Design the floor of an etch bath for dilute hydrofluoric acid at 20 to 60 °C. The bath is welded and leak-tested on the bench, then lowered into the machine, and it must lift straight out again.

Datum is the middle of the upper face, x to the front, y to the right. Four walls, 10 thick, stand on the floor and enclose 330 in x by 360 in y. Acid enters through a 20 mm pipe at the centre. Below, two rails 20 wide run along y at x = ±190, with M6 threads at y = ±160.

A suction pipe stands beside the bath at (−203, −145). Its union, 30 across flats, is above the floor's level, so the floor has to pass it on the way out.

Full of acid and with a loaded carrier, the bath puts 560 N on its floor. One per bench, 12 benches a year.

Hot hydrofluoric acid rules out glass and most metals. PVDF withstands it and can be welded, so the floor is a 15 mm PVDF plate, routed to shape with all its openings.

It measures 404 x 380. In y it ends flush with the walls. In x it stands out 27 beyond them, to rest on the rails and take the screws.

As a strip over 330 mm, 560 N gives 64 N mm per mm of width. With the 20 mm outlet taken off the width, the stress is 1.8 MPa, which leaves room for PVDF's loss of strength at 60 °C.

The screw holes are 8 mm for M6. Over 40 °C the plate grows about 0.00012 x 40 x 248 = 1.2 mm from the middle to each screw. The holes give 1 mm, and the plastic screws bend for the rest.

A notch of 38 mm diameter in the rear edge lets the union pass, which is 34.6 over its corners. It breaks into the nearest screw hole, so that screw bears on only part of its washer.

The part in OpenSCAD (millimetres):

```openscad
// Bath floor.

$fn = 96;

WALL = 10;
BATH_Y = 270;
TANK_FLOOR = 15;
BATH_HALF = 180;
TANK_RAIL_X = 190;
TANK_HOLES = [for (x = [-TANK_RAIL_X, TANK_RAIL_X], y = [-160, 160]) [x, y]];
SETTING_HOLE = 8;  // round an M6 screw: the bath is set in these, and grows when warm
PIPE_D = 20;
PUMP_Y = 125;
UNION_ROOM = 38;
SUCTION_X = -203;

outlets = [[0, 0]];
notches = [[SUCTION_X, PUMP_Y - BATH_Y]];

module circles(d, points = [[0, 0]]) {
    for (p = points)
        translate(p) circle(d = d);
}

module rounded_rectangle(x, y, r) {
    offset(r = r)
        square([x - 2 * r, y - 2 * r], center = true);
}

translate([0, 0, -TANK_FLOOR])
    linear_extrude(height = TANK_FLOOR)
        difference() {
            rounded_rectangle(2 * TANK_RAIL_X + 24, 2 * (BATH_HALF + WALL), 5);
            circles(SETTING_HOLE, TANK_HOLES);
            circles(PIPE_D, outlets);
            circles(UNION_ROOM, notches);
        }
```
